- Centre section of a robot joint's case, between a motor behind and spur gears in front.
- Datum: output axis at the joint's front face; y toward the motor, z inward, mm.
- Covers meet it at z 7.5 (23.8 × 45.4) and z 28.7 (24.5 × 46.1), centred on y 10.2. Four 2 mm screws pass at x ±8.8, y -9.8 and 30.2. Front spigots, 3.6 across: (8.8, -9.8), (-8.8, 30.2).
- Rear output bearing: bore 6, z 8.5–11.5, 218 N sideways. A 3.5 sensor shaft passes through.
- Gear pins: 2.5 at y 12, to z 16; 2 at y 22.2, to z 11.2.
- First wheel: 16 across, y 12, z 12.7–13.7. Second gear: 8.5 cup, y 22.2, open from z 8.1 to 12.2.
- Motor: 17 × 18, y 21.45, face z 16, with a 5 mm nose and two M1.6 screws at x ±5.5; pinion from z 12.5.
- Board at z 23.1, with the sensor shaft's potentiometer and 1.6 peg holes at (8.2, -3.4), (-8.2, 8.9); on its front, sockets 12.4 long, 5.9 high, x 11.1–16.0 on both sides, y 23.4.
- Floor dust; 10,000 yearly.

One part must place the motor, both pins and the output, so I mould it in PA6-GF30, with every gear centre in one tool. A 2 mm deck at z 14 to 16 divides the two rooms and takes the motor's face.

The rear bearing slips over a 5.96 mm post on the deck, bored to about 4 for the sensor shaft. At its 7.3 mm foot the load gives 218 × 4 / 34.7 = 25 MPa.

The 2 mm pin would run into the motor pinion, so a bridge covers that pinion and holds the pin over 2.9 mm. The bridge fits inside the second gear's cup, and is open on the side where the first wheel meets the pinion.

One spigot seat is round and the other a slot along their diagonal, so the front cover is located without binding. Side housings with windows surround the sockets. Stepped seams take the covers' lips against dust.

The model, in build123d:

```python
"""Middle case."""

import math
from typing import NamedTuple
from build123d import *

FRONT_SEAM, REAR_SEAM = 7.5, 28.7
BODY_W, BODY_L, BODY_R = 23.8, 45.4, 1.3  # at the front seam
BODY_Y = 10.2  # from the output axis to the middle of the body
DRAFT, CORE_DRAFT = 1, 0.5
WALL = 1.7
COVER_WALL = 2
LIP_W, LIP_H, LIP_PLAY, LIP_SET_BACK = 0.8, 1, 0.1, 4  # stepped lips that close the seams, and end so far from the case screws
SEAM_BREAK, ROOT_R = 0.15, 0.4
GROOVES, GROOVE_PITCH, GROOVE_W, GROOVE_DEPTH = 3, 1, 0.6, 0.2
FLANGE_W = 35.5
CASE_SCREW_X = 8.8
CASE_SCREW_L = 40
BOSS_R = 2.05
SCREW_CLEAR = 2.2
SPIGOT_D = 3.6
SPIGOT_H = 1.5
SPIGOT_PLAY = 0.06
SPIGOT_SLOT = 0.2
SPIGOT_BOSS_R = 2.7
SOCKET_L, SOCKET_W, SOCKET_H = 12.4, 4.9, 5.9
SOCKET_X, SOCKET_Y, SOCKET_PIN_SET = 14.2, 23.4, 1.8  # the row of pins, and from it to the outer face
HOUSING_X, HOUSING_WALL = 17.3, 1
HOUSING_NOSE_L, HOUSING_L, HOUSING_RAMP = 15.4, 16.8, 2
SOCKET_PLAY, SOCKET_LEAD_IN = 0.3, 0.3  # on each side of a soldered socket
TAB_ROOM_L = 14.6  # room for the board's tab


class Gear(NamedTuple):
    """An involute spur gear."""

    module: float
    teeth: int
    shift: float = 0
    pressure_angle: float = 20
    thinning: float = 0.05  # of the module
    clearance: float = 0.4  # of the module, from its root to its mate's tip

    @property
    def pitch_d(self):
        return self.module * self.teeth

    @property
    def tip_d(self):
        return self.pitch_d + 2 * self.module * (1 + self.shift)

    @property
    def root_d(self):
        return self.tip_d - 2 * self.module * (2 + self.clearance)

    @property
    def backlash(self):
        return round(self.thinning * self.module, 3)


MOTOR_PINION, WHEEL_1 = Gear(0.3, 11, 0.4, clearance=0.32), Gear(0.3, 52, -0.4, thinning=0.2)
PINION_2, WHEEL_3 = Gear(0.4, 11, 0.4), Gear(0.4, 40, -0.4, thinning=0.15)
PINION_3, OUTPUT_WHEEL = Gear(0.5, 11, 0.4), Gear(0.5, 37, -0.4, thinning=0.11, clearance=0.25)
LONG_PIN_Y = (PINION_3.pitch_d + OUTPUT_WHEEL.pitch_d) / 2
SHORT_PIN_Y = LONG_PIN_Y + (PINION_2.pitch_d + WHEEL_3.pitch_d) / 2
MOTOR_Y = LONG_PIN_Y + (MOTOR_PINION.pitch_d + WHEEL_1.pitch_d) / 2
LONG_PIN_D = 2.5
SHORT_PIN_D = 2
SHORT_PIN = 10
SHORT_PIN_Z = 1.2
LIGHT_PRESS = 0.02
END_FLOAT, BACK_FLOAT = 0.1, 0.2  # in front of a gear, and behind it
GEAR_GAP = 0.3
WHEEL_1_W = 1
WHEEL_3_W = 2.3
OUTPUT_W = 3.6
PINION_1_W = 2.3
PINION_2_W = 2.9
PINION_3_W = 4.1
CUP_WEB = 1.5
BEARING_BORE = 6
BEARING_W = 3
BEARING_LIP = 0.6
SHOULDER_D = 7
OUTPUT_HUB_H = 1.4
OUTPUT_FLOAT = 0.15
POST_D = BEARING_BORE - 0.04
SENSOR_D = 3.5
DECK_T, PAD_H, PIN_BOSS_D = 2, 0.2, 4.9
BRIDGE_D, BRIDGE_ROOF, BRIDGE_POST_D = 7.2, 1.3, 4.4
MOTOR_D = 17
MOTOR_NOSE_D = 5
MOTOR_SCREW_D = 1.6
MOTOR_SCREW_SPAN = 11
MOTOR_PLAY = 0.15
RIB_T = 1
BOARD_Z = 23.1
BOARD_RIB_SPAN = 8
PEGS, PEG_HOLE, PEG_H, PEG_POST_D = [(8.2, -3.4), (-8.2, 8.9)], 1.6, 1.5, 2.8  # they centre the potentiometer, and keep it from turning
PILOT_PLAY = 0.05
NOSE_BORE = MOTOR_NOSE_D + PILOT_PLAY
POST_BORE = SENSOR_D + 0.4
THRUST_Z = BEARING_LIP + BEARING_W  # the front cover's bearing seat and its boss for the short pin end here
PINION_2_Z = THRUST_Z + END_FLOAT
WHEEL_3_Z = THRUST_Z + PAD_H + END_FLOAT
OUTPUT_Z = WHEEL_3_Z + WHEEL_3_W + GEAR_GAP
OUTPUT_END = OUTPUT_Z + OUTPUT_W + OUTPUT_HUB_H
INNER_BEARING_Z = OUTPUT_END - BEARING_W
WHEEL_2_Z = PINION_2_Z + PINION_2_W
PINION_1_Z = WHEEL_3_Z + WHEEL_3_W + PINION_3_W + END_FLOAT
WHEEL_1_Z = PINION_1_Z + PINION_1_W
DECK_Z = WHEEL_1_Z + WHEEL_1_W + END_FLOAT + PAD_H
DECK_BACK = DECK_Z + DECK_T
DECK_PARTING = DECK_BACK - 0.5
MOTOR_PINION_Z = WHEEL_1_Z - 0.2
BRIDGE_Z = MOTOR_PINION_Z - GEAR_GAP - BRIDGE_ROOF
SOCKET_Z = BOARD_Z - SOCKET_H


def slope(angle):
    return math.tan(math.radians(angle))


SPREAD = (REAR_SEAM - FRONT_SEAM) * slope(DRAFT)  # each side of the body grows so much toward the rear
REAR_W, REAR_L = BODY_W + 2 * SPREAD, BODY_L + 2 * SPREAD
CASE_SCREWS = [(x * CASE_SCREW_X, BODY_Y + y * CASE_SCREW_L / 2) for y in (-1, 1) for x in (-1, 1)]
PINS = [(0, LONG_PIN_Y), (0, SHORT_PIN_Y)]
MOTOR_SCREWS = [(side * MOTOR_SCREW_SPAN / 2, MOTOR_Y) for side in (-1, 1)]
SPIGOTS = CASE_SCREWS[1:3]
SOCKET_BACK = SOCKET_X + SOCKET_PIN_SET - SOCKET_W - SOCKET_PLAY
ROOM_X = HOUSING_X - HOUSING_WALL  # the inside of a socket housing


def prism(sketch, start, end, draft=0, mode=Mode.ADD):
    """Extrudes a sketch from one depth to another, narrowing by the draft."""
    root = Plane(origin=(0, 0, start), z_dir=(0, 0, end - start))
    for face in sketch.faces():
        solid = Solid.extrude(Pos(0, 0, start) * face, (0, 0, end - start))
        sides = [f for f in solid.faces() if f.bounding_box().size.Z > 1e-3]
        add(solid.draft(sides, root, draft) if draft else solid, mode=mode)


def pocket(sketch, start, end, draft):
    """Cuts a moulded room, with its floor rounded into its walls."""
    with BuildPart(mode=Mode.PRIVATE) as room:
        prism(sketch, start, end, draft)
        fillet(edges_at(room, end), ROOT_R)
    add(room.part, mode=Mode.SUBTRACT)


def circles(d, places=((0, 0),)):
    with BuildSketch() as sketch:
        with Locations(*places):
            Circle(d / 2)
    return sketch.sketch


def rectangles(w, length, places, r=0):
    with BuildSketch() as sketch:
        with Locations(*places):
            RectangleRounded(w, length, r) if r else Rectangle(w, length)
    return sketch.sketch


def turned(points):
    """A solid of revolution about Z through (diameter, z) points."""
    with BuildPart() as part:
        with BuildSketch(Plane.XZ):
            Polygon(*[(d / 2, z) for d, z in points], align=None)
        revolve(axis=Axis.Z)
    return part.part


def lead_in(d, z, way, places=((0, 0),), size=0.3):
    """The chamfers at the mouths of holes that run from depth z in the direction way."""
    cone = turned([(0, z), (d + 2 * size, z), (d, z + way * size), (0, z + way * size)])
    return [Pos(place) * cone for place in places]


def edges_at(part, z):
    return part.edges().filter_by(lambda e: abs(e.bounding_box().min.Z - z) + abs(e.bounding_box().max.Z - z) < 1e-3)


def body_outline(w, length):
    return rectangles(w, length, [(0, BODY_Y)], BODY_R + (w - BODY_W) / 2)


def cut_corners(w, length, r, corner=0.3):
    """A rectangle on the body's middle, less a block of radius r round each case screw."""
    with BuildSketch() as sketch:
        with Locations((0, BODY_Y)):
            Rectangle(w, length)
        for x, y in CASE_SCREWS:
            with Locations((x + math.copysign(5, x), y + math.copysign(5, y - BODY_Y))):
                RectangleRounded(10 + 2 * r, 10 + 2 * r, r, mode=Mode.SUBTRACT)
        fillet([v for v in sketch.vertices() if min(abs(abs(v.X) - w / 2), abs(abs(v.Y - BODY_Y) - length / 2)) < 1e-4], corner)
    return sketch.sketch


def chamber(w, length, wall=WALL, boss_r=BOSS_R, corner=2 * ROOT_R):
    """The room inside a body of this size."""
    return cut_corners(w - 2 * wall, length - 2 * wall, boss_r, corner)


def lips(w, length, play=0):
    """Four straight lips along the inside of a cover's walls; with play, the steps that take them."""
    across, along = w / 2 - COVER_WALL, length / 2 - COVER_WALL
    side = CASE_SCREW_L - 2 * LIP_SET_BACK + 4 * play
    end = 2 * CASE_SCREW_X - 2 * LIP_SET_BACK + 4 * play
    with BuildSketch() as sketch:
        with Locations((0, BODY_Y)):
            with GridLocations(2 * across + LIP_W, 0, 2, 1):
                Rectangle(LIP_W + 2 * play, side)
            with GridLocations(0, 2 * along + LIP_W, 1, 2):
                Rectangle(end, LIP_W + 2 * play)
    return sketch.sketch


def grooves(start, end, out):
    """The three fine grooves between two points of a face whose outward normal is out."""
    run, out = Vector(end) - Vector(start), Vector(out)
    across = Plane(origin=start, x_dir=out.cross(run).normalized(), z_dir=run.normalized())
    up = math.copysign(GROOVE_DEPTH, across.y_dir.dot(out))
    with BuildPart() as part:
        with BuildSketch(across):
            with GridLocations(GROOVE_PITCH, 0, GROOVES, 1):
                Polygon((0, -up), (0.75 * GROOVE_W, up / 2), (-0.75 * GROOVE_W, up / 2), align=None)
        extrude(amount=run.length, dir=run.normalized())
    return part.part


def socket_housing():
    """The outside of the housing on +X: a narrow nose round the socket, and a wider part round the board."""
    ramp = BOARD_Z - HOUSING_RAMP
    rows = [(SOCKET_Z, HOUSING_NOSE_L), (ramp, HOUSING_NOSE_L), (BOARD_Z, HOUSING_L), (REAR_SEAM, HOUSING_L)]
    inner = BODY_W / 2 - 1
    with BuildPart() as housing:
        for z, length in rows:
            outer = HOUSING_X - (REAR_SEAM - z) * slope(DRAFT)
            lean = ((ramp if length == HOUSING_NOSE_L else REAR_SEAM) - z) * slope(DRAFT)
            with BuildSketch(Plane.XY.offset(z)):
                with Locations(((inner + outer) / 2, SOCKET_Y)):
                    Rectangle(outer - inner, length - 2 * lean)
        loft(ruled=True)
    return housing.part


def socket_window():
    """The window in which the socket on +X shows, open to the front and to the side."""
    wall = BODY_W / 2 + (SOCKET_Z - FRONT_SEAM) * slope(DRAFT)
    with BuildPart() as window:
        for z, inner, play in ((SOCKET_Z, wall, SOCKET_PLAY + 0.06), (BOARD_Z, wall + SOCKET_H * slope(3.5), SOCKET_PLAY)):
            with BuildSketch(Plane.XY.offset(z)):
                with Locations(((inner + FLANGE_W / 2) / 2, SOCKET_Y)):
                    Rectangle(FLANGE_W / 2 - inner, SOCKET_L + 2 * play)
        loft(ruled=True)
    return window.part


def socket_mouth():
    """The lead-in at both ends of the pocket on +X, behind its window."""
    with BuildPart() as mouth:
        for z, outer, play in ((BOARD_Z - 2 * SOCKET_LEAD_IN, ROOM_X - 0.25, -0.05), (BOARD_Z, ROOM_X - 0.1, SOCKET_LEAD_IN)):
            with BuildSketch(Plane.XY.offset(z)):
                with Locations((SOCKET_BACK + 0.06, SOCKET_Y)):
                    Rectangle(outer - SOCKET_BACK - 0.06, SOCKET_L + 2 * (SOCKET_PLAY + play), align=(Align.MIN, Align.CENTER))
        loft(ruled=True)
    return mouth.part


def spigot_seats():
    (x, y), (slot_x, slot_y) = SPIGOTS
    with BuildSketch() as sketch:
        with Locations((x, y)):
            Circle((SPIGOT_D + SPIGOT_PLAY) / 2)
        with Locations((slot_x, slot_y)):
            SlotCenterToCenter(SPIGOT_SLOT, SPIGOT_D + SPIGOT_PLAY, rotation=math.degrees(math.atan2(slot_y - y, slot_x - x)))
    return sketch.sketch


def motor_pocket():
    """A curved partition on one side of the motor, and a rib from each corner on the other."""
    with BuildSketch() as sketch:
        with Locations((0, MOTOR_Y)):
            Circle(MOTOR_D / 2 + MOTOR_PLAY + RIB_T)
            with Locations((0, -3)):
                Rectangle(2 * MOTOR_D, MOTOR_D, align=(Align.CENTER, Align.MIN), mode=Mode.SUBTRACT)
        for x, y in CASE_SCREWS[2:]:
            with Locations(Location((x, y), math.degrees(math.atan2(MOTOR_Y - y, -x)))):
                Rectangle(5, RIB_T + 0.1, align=(Align.MIN, Align.CENTER))
        with Locations((0, MOTOR_Y)):
            Circle(MOTOR_D / 2 + MOTOR_PLAY - 0.05, mode=Mode.SUBTRACT)
    return sketch.sketch


def wheel_1_room():
    """What the first wheel needs of the bridge, on its way in and where it meets the motor pinion."""
    d, roof = WHEEL_1.tip_d + 2 * GEAR_GAP, BRIDGE_Z + BRIDGE_ROOF
    with BuildPart() as room:
        with Locations(PINS[0]):
            add(turned([(0, WHEEL_2_Z), (d + 0.14, WHEEL_2_Z), (d, roof), (d - 0.2, DECK_Z), (0, DECK_Z)]))
        prism(rectangles(2 * BRIDGE_D, d, [(0, MOTOR_Y)]), WHEEL_2_Z, DECK_Z, mode=Mode.INTERSECT)
    return room.part


top = BODY_Y - BODY_L / 2
rear_top = BODY_Y - REAR_L / 2 + WALL
shoulder = OUTPUT_END + OUTPUT_FLOAT
with BuildPart() as case:
    prism(body_outline(REAR_W, REAR_L), REAR_SEAM, FRONT_SEAM, DRAFT)
    chamfer(edges_at(case, FRONT_SEAM), SEAM_BREAK)
    add(grooves((0, top, FRONT_SEAM), (0, top - SPREAD, REAR_SEAM), (0, -1, 0)), mode=Mode.SUBTRACT)
    add(socket_housing())
    add(socket_housing().mirror(Plane.YZ))  # the far side's housing
    # the rooms on both sides of the deck
    pocket(chamber(BODY_W, BODY_L, boss_r=SPIGOT_BOSS_R), FRONT_SEAM, DECK_Z, CORE_DRAFT)
    pocket(chamber(REAR_W, REAR_L), REAR_SEAM, DECK_BACK, DRAFT)
    prism(lips(BODY_W, BODY_L, LIP_PLAY), FRONT_SEAM, FRONT_SEAM + LIP_H + 0.15, mode=Mode.SUBTRACT)
    prism(lips(REAR_W, REAR_L, LIP_PLAY), REAR_SEAM, REAR_SEAM - LIP_H - 0.15, mode=Mode.SUBTRACT)
    with BuildPart(mode=Mode.PRIVATE) as side_room:
        inner = REAR_W / 2 - WALL - 0.5
        prism(rectangles(ROOM_X - SOCKET_BACK, TAB_ROOM_L, [((ROOM_X + SOCKET_BACK) / 2, SOCKET_Y)]), REAR_SEAM, BOARD_Z, CORE_DRAFT)
        prism(rectangles(2, TAB_ROOM_L - 2.6, [(inner + 1, SOCKET_Y - 1.3)]), REAR_SEAM, BOARD_Z, CORE_DRAFT)
        prism(rectangles(3, SOCKET_L + 2 * SOCKET_PLAY, [(SOCKET_BACK + 1.56, SOCKET_Y)]), BOARD_Z, SOCKET_Z, CORE_DRAFT)
        prism(rectangles(2, SOCKET_L - 2 + 2 * SOCKET_PLAY, [(inner + 1, SOCKET_Y - 1)]), BOARD_Z, SOCKET_Z, CORE_DRAFT)
        add([socket_window(), socket_mouth()])
    add([side_room.part, side_room.part.mirror(Plane.YZ)], mode=Mode.SUBTRACT)
    # gear side: bearing post, thrust pad, and the bridge over the motor pinion
    add(turned([(0, DECK_Z), (SHOULDER_D + 0.3, DECK_Z), (SHOULDER_D + 0.2, shoulder), (POST_D, shoulder),
                (POST_D, INNER_BEARING_Z + 0.4), (POST_D - 0.6, INNER_BEARING_Z + 0.1), (0, INNER_BEARING_Z + 0.1)]))
    prism(circles(PIN_BOSS_D, PINS[:1]), DECK_Z, DECK_Z - PAD_H)
    with BuildPart():
        prism(circles(BRIDGE_D, [(0, MOTOR_Y)]), DECK_Z, BRIDGE_Z, DRAFT)
        prism(circles(BRIDGE_POST_D, PINS[1:]), BRIDGE_Z, WHEEL_2_Z + CUP_WEB + BACK_FLOAT, DRAFT)
        add(wheel_1_room(), mode=Mode.SUBTRACT)
    # motor side: motor pocket, and the posts, pegs and ledges of the board
    prism(motor_pocket(), DECK_BACK, BOARD_Z, CORE_DRAFT)
    prism(circles(PEG_POST_D, PEGS), DECK_BACK, BOARD_Z, CORE_DRAFT)
    prism(rectangles(2, RIB_T + 0.1, [(math.copysign(REAR_W / 2 - WALL - 0.5, x), y) for x, y in PEGS]), DECK_BACK, BOARD_Z - 0.6, CORE_DRAFT)
    with Locations(*PEGS):
        peg, tip = PEG_HOLE - PILOT_PLAY, BOARD_Z + PEG_H
        add(turned([(0, BOARD_Z), (peg, BOARD_Z), (peg, tip - 0.5), (peg - 0.6, tip), (0, tip)]))
    prism(rectangles(RIB_T + 0.1, 2.4, [(side * BOARD_RIB_SPAN / 2, rear_top + 0.6) for side in (-1, 1)]), DECK_BACK, BOARD_Z, CORE_DRAFT)
    # holes
    prism(circles(NOSE_BORE, [(0, MOTOR_Y)]), DECK_BACK, DECK_Z, mode=Mode.SUBTRACT)
    prism(circles(NOSE_BORE, [(0, MOTOR_Y)]), DECK_Z, BRIDGE_Z + BRIDGE_ROOF, DRAFT, Mode.SUBTRACT)
    prism(circles(MOTOR_SCREW_D + 0.2, MOTOR_SCREWS), DECK_Z, DECK_BACK, mode=Mode.SUBTRACT)
    prism(circles(POST_BORE + 0.15), DECK_BACK, INNER_BEARING_Z, CORE_DRAFT, Mode.SUBTRACT)
    prism(circles(LONG_PIN_D - LIGHT_PRESS, PINS[:1]), DECK_Z - PAD_H, DECK_BACK, mode=Mode.SUBTRACT)
    prism(circles(SHORT_PIN_D - LIGHT_PRESS, PINS[1:]), WHEEL_2_Z, SHORT_PIN_Z + SHORT_PIN, mode=Mode.SUBTRACT)
    prism(spigot_seats(), FRONT_SEAM, FRONT_SEAM + SPIGOT_H + 0.2, mode=Mode.SUBTRACT)
    for seam in (FRONT_SEAM, REAR_SEAM):
        mouth = SCREW_CLEAR + 2 * abs(seam - DECK_PARTING) * slope(CORE_DRAFT)
        prism(circles(mouth, CASE_SCREWS), seam, DECK_PARTING, CORE_DRAFT, Mode.SUBTRACT)
    add(lead_in(NOSE_BORE, DECK_BACK, -1, [(0, MOTOR_Y)]), mode=Mode.SUBTRACT)

result = case.part
```
